Two of these hang under a robot's outer arm and limit how far its elbow folds. Heights are from the arm casting's underside.

- The inner arm's top face passes 5 mm below. From it rises a 16 mm steel pin that ends 0.7 mm short of the casting; this is what the stop strikes.
- A urethane ring, 22 mm outside, 15.7 mm bore and 3.8 mm wide, cushions the blow. It must stay on the stop.
- The casting is A356-T6, yielding at 185 MPa, and 32 mm thick here. From 15 mm up, a pulley's pocket comes within 11.5 mm of the stop's axis. From 20 mm up, an M4 screw's hole comes within 11.2 mm of it.
- Sideways load: 1 kN in a normal overrun, 40 kN once in a runaway.
- A damaged stop must be removable from below.

We build 1,000 arms a year, so 2,000 pieces.

There are only 5 mm below the casting and a pocket beside the seat, so the shape comes from its neighbours. The head is 4.6 mm high and clears the inner arm by 0.4 mm. The ring stretches onto a 16 mm step, 3.8 mm wide, behind an 18 mm lip that keeps it from dropping off. Once the ring is squeezed by 2 mm, the lip meets the other pin, steel on steel.

The shank is 24 mm across for the first 13 mm, where the load is highest, then 18 mm down to 31 mm. At 24 mm all the way it would break into the pulley's pocket; 18 mm leaves a 2.5 mm wall there, and 2.2 mm beside the screw's hole. The 0.5 mm lead-ins, at the seat's mouth and at the end of each step of the shank, bear nothing. In a runaway, with the load on the lip, the net bearing area is 24 × 12 + 18 × 6.9 − 18 × 10.6 = 221 mm², so 40,000 / 221 = 181 MPa on the seat, just under its yield of 185. Such a blow crushes the lip, which is only 0.8 mm thick, so stop and ring are renewed after it.

It is turned from 42CrMo4, heat treated, with the shank ground for a 0.03 mm press fit. An M8 thread in the head draws it out.

The part in CadQuery (millimetres):

```python
"""Chassis stop, drawn head up: z = 0 is the casting's underside, and the shank runs from there toward -z, into the casting."""

import math
import cadquery as cq

LEAD_IN = 0.5
PITCH = {3: 0.5, 4: 0.7, 5: 0.8, 6: 1, 8: 1.25}
THREAD = {"plate": 7, "panel": 9.5, "flange": 13, "tie plate": 8.5, "motor": 10, "shoulder ring": 9.5, "elbow ring": 11, "post": 12.5, "roll plate": 9, "deck": 11.5,
          "guard": 9.5, "spline ring": 12, "screw ring": 7.2, "post top": 10.5, "collar": 8.2, "countershaft": 10, "grease": 12, "earth": 11, "stop": 12}
CHASSIS_STOP = {"head": [(16, 3.8), (18, 4.6)], "shank": [(24, 13), (18, 31)]}
STOP_GRIP = 0.03
STOP_EDGE = 0.2
STOP_PULL = 8


def tap_drill_depth(m, depth):
    return depth + 3 * PITCH[m]


def tapped(m, z, depth):
    """A tapped hole with its drilled run-out, down from z."""
    core, drilled = (m - PITCH[m]) / 2, tap_drill_depth(m, depth)
    tip = drilled + core * math.tan(math.radians(20))
    return (
        cq.Workplane("XZ", origin=(0, 0, z))
        .polyline([(0, 0), (m / 2, 0), (m / 2, -depth), (core, -depth), (core, -drilled), (0, -tip)])
        .close()
        .revolve(360, (0, 0, 0), (0, 1, 0))
    )


def spans(steps):
    """Each step of a stop's head or shank as diameter, start and end."""
    return [(d, start, end) for (d, end), (_, start) in zip(steps, [(0, 0), *steps])]


stop = CHASSIS_STOP

top = stop["head"][-1][1]
pin = cq.Workplane("XY")
for d, start, end in spans(stop["shank"]):
    step = cq.Workplane("XY", origin=(0, 0, -end)).circle((d + STOP_GRIP) / 2).extrude(end - start)
    pin = pin.union(step.faces("<Z").edges().chamfer(LEAD_IN))
for d, start, end in spans(stop["head"]):
    pin = pin.union(cq.Workplane("XY", origin=(0, 0, start)).circle(d / 2).extrude(end - start))
pin = pin.faces(">Z").edges().chamfer(STOP_EDGE)
pin = pin.cut(tapped(STOP_PULL, top, THREAD["stop"]))

result = pin
```
